Main shell of a robot's electronics cabinet: floor and two long walls. Others supply the lid and the end walls at x = ±260. Two a year, outdoors.

Zero: middle of the floor's underside; x forward, y left, z up.
- Supports: M6 at (±230, ±180).
- Equipment plate, 434 × 364: posts at (−204 and 206, ±170). Leads rise to z = 186.
- Floor cable entries: (50, ±205).
- Right wall, y = −240: isolator, 60 mm body, (x −196, z 94), M4 on a 72 square; fuse, (−190, 170), M4 on 88 × 18; cable entry, (−15, 64).
- Left wall, y = 240: vents, (165 and −160, 105), 92 square, M4 on a 104 square; 22 mm charging socket, (−60, 140).

Each entry needs a 130 × 26 slot and M5 fixings 150 apart. The lid seals on 16 mm foam and opens upward; along the long walls its M5 screws sit at (0 and ±200, ±229). Filled mass is 21 kg. Battery boxes start at y = ±300.

Water collects at floor seams, so floor and long walls are one folded channel and only the end walls are welded in. I use 1.5 mm DC01 steel, which cuts, folds and welds easily; powder coat after welding protects it outdoors.

The walls are 207 mm high, which leaves room over leads at 186 mm. Their tops turn inward by 22 mm. These lips stiffen the long edges and give the 16 mm foam a flat seat. They still leave 436 mm between them, so the 364 mm equipment plate drops straight in.

Six 7.1 mm holes in the lips take pressed standoffs, which hold the lid's screws and set how far the foam is squeezed. The laser cuts every opening in the flat sheet before folding. Entry screws get pressed nuts, because nobody can reach behind them once the cabinet is filled.

CAD program (build123d, mm):

```python
"""Cabinet."""

from functools import cache
from build123d import *

X, Y, Z = Vector(1, 0, 0), Vector(0, 1, 0), Vector(0, 0, 1)
BOTH = (-1, 1)
CLEAR = {3: 3.4, 4: 4.5, 5: 5.5, 6: 6.6, 8: 9, 10: 11, 12: 13}  # clearance holes, ISO 273
CLINCH_HOLE = 6.4
STANDOFF_HOLE = {3: 4.2, 5: 7.1}
CROSS_X = (130, -10, -290)
CAMERA_CROSS, TOOL_CROSS, REAR_CROSS = CROSS_X
CASE_T = 1.5
CASE_LIP = 22
CASE_POST = 11
CABINET, CABINET_AT = (520, 480, 207), Vector(220, 0, 600)
CABINET_SIDE = CABINET[1] / 2
BEARER_X = (TOOL_CROSS, 450)
BEARER_Y = 180
ISOLATOR_AT = Vector(24, -CABINET_SIDE, 694)
ISOLATOR_HOLES = 72
ISOLATOR_BODY = 60
FUSE_AT, FUSE_HOLES = Vector(30, CASE_T - CABINET_SIDE, 770), (88, 18)
BUTTON_HOLE = 22.3
ENTRY_SCREWS = 150
ENTRY_SLOT = (130, 26)
VENT_X = {"Filter fan": 385, "Exit filter": 60}
VENT_Z = 705
VENT_WINDOW = 92
VENT_SCREWS = 104
CHARGING_AT = Vector(160, CABINET_SIDE, 740)
PLATE_X = 221
PLATE_POSTS = (410, 340)


def grid(dx, dy, z=0):
    return [Vector(i * dx / 2, j * dy / 2, z) for i in BOTH for j in BOTH]


def block(x, y, z, r=0, along=Axis.Z, mode=Mode.ADD):
    """A box between the limits x, y and z, with its edges along one axis rounded."""
    box = Solid.make_box(x[1] - x[0], y[1] - y[0], z[1] - z[0], Plane((x[0], y[0], z[0])))
    add(box.fillet(r, box.edges().filter_by(along)) if r else box, mode=mode)


def span(size, middle=0):
    return middle - size / 2, middle + size / 2


def pins(points, way, d, length, mode=Mode.ADD):
    add([Solid.make_cylinder(d / 2, length, Plane(p, z_dir=way)) for p in points], mode=mode)


def holes(points, way, d, depth):
    pins(points, way, d, depth, Mode.SUBTRACT)


def slots(plane, points, size, depth, turn=0):
    with BuildSketch(plane) as outline:
        with Locations(*points):
            SlotOverall(*size, rotation=turn)
    extrude(outline.sketch, depth, dir=plane.z_dir, mode=Mode.SUBTRACT)


def flange(start, end, out, up, t, *steps):
    """Sheet that leaves the edge start-end of its upper face along out. A step is a flat length, or a bend (angle toward up, inside radius)."""
    start, end, here, way = Vector(start), Vector(end), Vector(), X
    with BuildSketch(Plane(start, x_dir=out, z_dir=out.cross(up))) as section:
        with BuildLine():
            Line(here, here - Y * t)
            for step in steps:
                normal = Z.cross(way)
                if isinstance(step, tuple):
                    angle, r = step
                    centre = here + normal * (r if angle > 0 else -r - t)
                    for p in (here - normal * t, here):
                        ThreePointArc(*(centre + (p - centre).rotate(Axis.Z, angle * f) for f in (0, 0.5, 1)))
                    here, way = centre + (here - centre).rotate(Axis.Z, angle), way.rotate(Axis.Z, angle)
                else:
                    for p in (here - normal * t, here):
                        Line(p, p + way * step)
                    here += way * step
            Line(here, here - Z.cross(way) * t)
        make_face()
    extrude(section.sketch, (end - start).length, dir=(end - start).normalized())


def lid_posts(size, z=0):
    """Six along the sides, then one at the -x and one at the +x end"""
    x, y = size[0] / 2, size[1] / 2
    return [Vector(k * (x - 60), s * (y - CASE_POST), z) for k in (-1, 0, 1) for s in BOTH] + [Vector(s * (x - CASE_POST), 0, z) for s in BOTH]


def case_body(size):
    """A folded channel with lips turned in, about the middle of its floor."""
    t, turn = CASE_T, 2 * CASE_T
    x, y, height = size[0] / 2, size[1] / 2 - turn, size[2]
    block((-x, x), (-y, y), (0, t))
    for s in BOTH:
        flange((-x, s * y, t), (x, s * y, t), Y * s, Z, t, (90, t), height - 2 * turn, (90, t), CASE_LIP - turn)
    holes(lid_posts(size, height)[:6], -Z, STANDOFF_HOLE[5], t)


def entry_cutout(plane, depth, screw):
    """The slot and screw holes under a cable entry plate."""
    slots(plane.offset(-depth), [(0, 0)], ENTRY_SLOT, depth)
    holes([plane.origin + plane.x_dir * s * ENTRY_SCREWS / 2 for s in BOTH], -plane.z_dir, screw, depth)


SIDE_ENTRY = Plane((205, -CABINET_SIDE, 664), x_dir=X, z_dir=-Y)
FLOOR_ENTRIES = [Plane((270, s * 205, CABINET_AT.Z), x_dir=X, z_dir=-Z) for s in BOTH]
VENT_BOLTS = [Vector(x + p.X, CABINET_SIDE - CASE_T, VENT_Z + p.Y) for x in VENT_X.values() for p in grid(VENT_SCREWS, VENT_SCREWS)]
CABINET_BOLTS = [Vector(x, s * BEARER_Y, CABINET_AT.Z + CASE_T) for x in BEARER_X for s in BOTH]
PLATE_STANDOFFS = [p + Vector(PLATE_X, 0, CABINET_AT.Z) for p in grid(*PLATE_POSTS)]
ISOLATOR_SCREWS = [ISOLATOR_AT + Vector(p.X, CASE_T, p.Y) for p in grid(ISOLATOR_HOLES, ISOLATOR_HOLES)]
FUSE_SCREWS = [FUSE_AT + Vector(p.X, -CASE_T, p.Y) for p in grid(*FUSE_HOLES)]


def cabinet_cutout(entry):
    entry_cutout(Plane(entry.origin - CABINET_AT, x_dir=entry.x_dir, z_dir=entry.z_dir), CASE_T, CLINCH_HOLE)


@cache
def make_cabinet():
    with BuildPart() as part:
        case_body(CABINET)
        for points, way, d in ((CABINET_BOLTS, -Z, CLEAR[6]), (PLATE_STANDOFFS, Z, STANDOFF_HOLE[5]), ([ISOLATOR_AT], Y, ISOLATOR_BODY + 1),
                               (ISOLATOR_SCREWS, -Y, CLEAR[4]), (FUSE_SCREWS + VENT_BOLTS, Y, CLEAR[4]), ([CHARGING_AT], -Y, BUTTON_HOLE)):
            holes([p - CABINET_AT for p in points], way, d, CASE_T)
        for x in VENT_X.values():
            block(span(VENT_WINDOW, x - CABINET_AT.X), span(2 * CASE_T, CABINET_SIDE), span(VENT_WINDOW, VENT_Z - CABINET_AT.Z), 3, Axis.Y, Mode.SUBTRACT)
        for entry in (SIDE_ENTRY, *FLOOR_ENTRIES):
            cabinet_cutout(entry)
    return part.part


result = make_cabinet()
```
